Design the upper link of a parallelogram that guides a pallet truck's fork frame. There are two in a truck, so 400 a year.

- Pin centres: 240 mm apart, equal to the lower rocker's, or the forks tilt as they rise.
- Pins: 20 mm in diameter, hardened. The link swings on them 14.5° each side of level at every lift, and nobody will grease it.
- Each end sits in a clevis 31.4 mm wide, with a shim pack of about 2.5 mm and 0.5 mm of play on each side.
- Load: 6 kN along the link, push or pull.
- Near the rear pin it passes through an opening 74 mm tall, centred on the pin's height. The opening's far face is 50 mm from the pin.

The clevis gives the thickness: 31.4 mm less two packs and two gaps leaves 25.4 mm, a stock plate. I cut the link from S355 by laser, with round ends.

Dry running asks for bushes. Wrapped composite ones, 20 x 23 x 25 mm, carry 6,000 / (20 x 25) = 12 MPa. Their 23 mm holes are cut undersize, then bored and reamed in one clamping. A laser edge is too rough for a press fit, and the boring sets the 240 mm between centres; a reamer alone would follow the hole that the laser left.

The height is 42 mm, which leaves 9.5 mm of steel round each bush. At full swing the link reaches 34.6 mm from the opening's middle, of 37 available. At 48 mm tall it would touch. The stress beside the holes is only 6,000 / (2 x 9.5 x 25.4) = 12 MPa.

The model, in build123d:

```python
"""Upper link."""

from build123d import *

EYE = 25.4
LINK_L = 240
BUSH_D = {16: 18, 20: 23, 22: 25}  # a bush's outside diameter, by its bore; its hole is drawn at this nominal size and reamed to H7


def holes(d, spots):
    """Round holes in the open sketch."""
    add([Pos(*spot) * Face(Wire.make_circle(d / 2)) for spot in spots], mode=Mode.SUBTRACT)


with BuildPart() as link:
    with BuildSketch(Plane.XZ):
        with Locations((LINK_L / 2, 0)):
            SlotCenterToCenter(LINK_L, 42)
        holes(BUSH_D[20], [(0, 0), (LINK_L, 0)])
    extrude(amount=EYE / 2, both=True)

result = link.part
```
